In a 24 kV switch, this conductor runs through a porcelain bushing, from the outer terminal to the contact holder in the gas. It also ties the bushing together.

- Current: 630 A continuous, 20 kA for 1 s.
- Datum: the end face of the terminal's shank. Its M16 hole is 33 mm deep, widened over the first 4 mm.
- The holder's inner face, which takes the current, lies 327 mm from the datum. Its M20 x 1.5 thread runs from 21 to 2.5 mm before that face. It is tightened with 60 N m.
- The porcelain's bore narrows to 24 mm. Terminal and holder do the centring, and the conductor must not touch the bore.
- A disc spring under the holder clamps the porcelain and pulls the conductor with 7 kN. Shims in steps of 0.1 mm set the spring.
- Contact faces must stay good without service, in sealed SF6.
- 1,500 a year are needed.

Copper bar of 20 mm carries the current at 630 / 314 = 2.0 A/mm² and leaves 2 mm all round in the porcelain. In a fault it sees 64 A/mm² and warms by 1.75e-8 x (64e6)² / 3.45e6 = 21 K in 1 s.

A thread alone makes a poor current joint, so both ends butt. A shoulder of 100 mm² stops on the terminal, and 26 of the 30 mm of M16 thread beyond it share the current. At the other end an 18 mm stub, 5 mm long, passes the holder's thread and bears on its floor with the full face: 254 mm², or 2.5 A/mm². Silver plating keeps these faces conducting.

The M16 thread is the weakest section in tension. If the full 60 N m reaches it, it is pulled with about 60 / (0.2 x 0.016) = 19 kN, or 120 MPa, which drawn copper bears.

Only the ends are turned, and the bar keeps its drawn skin between them. The length from shoulder to butt, 327 mm, is held within 0.1 mm, so that the shims can take up the rest. The M20 x 1.5 thread is 38 mm long.

The model, in build123d:

```python
"""Holder rod."""

from build123d import *

INNER_L = 54
TIP_Z = 305
SHANK_L = 40
ROD_D = 20
ROD_THREAD = 30
NUT_L = 13
BUTT_D = 18
BUTT_L = 5
END_WASHER_T = 1.5
THRUST_T = 2.5
DISC_SPRING_H = 3
NUT_Z = INNER_L + END_WASHER_T + THRUST_T + DISC_SPRING_H
ROD_L = TIP_Z - SHANK_L + NUT_Z + NUT_L
SHIM_T = 1
HOLDER_ROD_L = ROD_L - NUT_L - BUTT_L + SHIM_T
DOWN = (Align.CENTER, Align.CENTER, Align.MAX)


def outline(*corners, plane=Plane.XY):
    """A polygon; a third number rounds that corner or, if it is negative, chamfers it."""
    with BuildSketch(plane) as sketch:
        Polygon(*[c[:2] for c in corners], align=None)
        for u, v, edge in (c for c in corners if len(c) == 3):
            (fillet if edge > 0 else chamfer)(sketch.vertices().sort_by_distance((u, v, 0))[0], abs(edge))
    return sketch.sketch


def section(*corners):
    """Half the section of a round piece, as radius and height."""
    return outline(*corners, plane=Plane.XZ)


def conductor(length):
    """M16 into the terminal, on which its shoulder butts; M20 x 1.5 in the gas."""
    r = ROD_D / 2
    with BuildPart() as p:
        revolve(section((0, -length), (r, -length, -1), (r, 0), (8, 0), (8, ROD_THREAD, -1.5), (0, ROD_THREAD)), Axis.Z)
    return p.part


with BuildPart() as p:
    add(conductor(HOLDER_ROD_L))
    with Locations((0, 0, -HOLDER_ROD_L)):
        Cylinder(BUTT_D / 2, BUTT_L, align=DOWN)

result = p.part
```
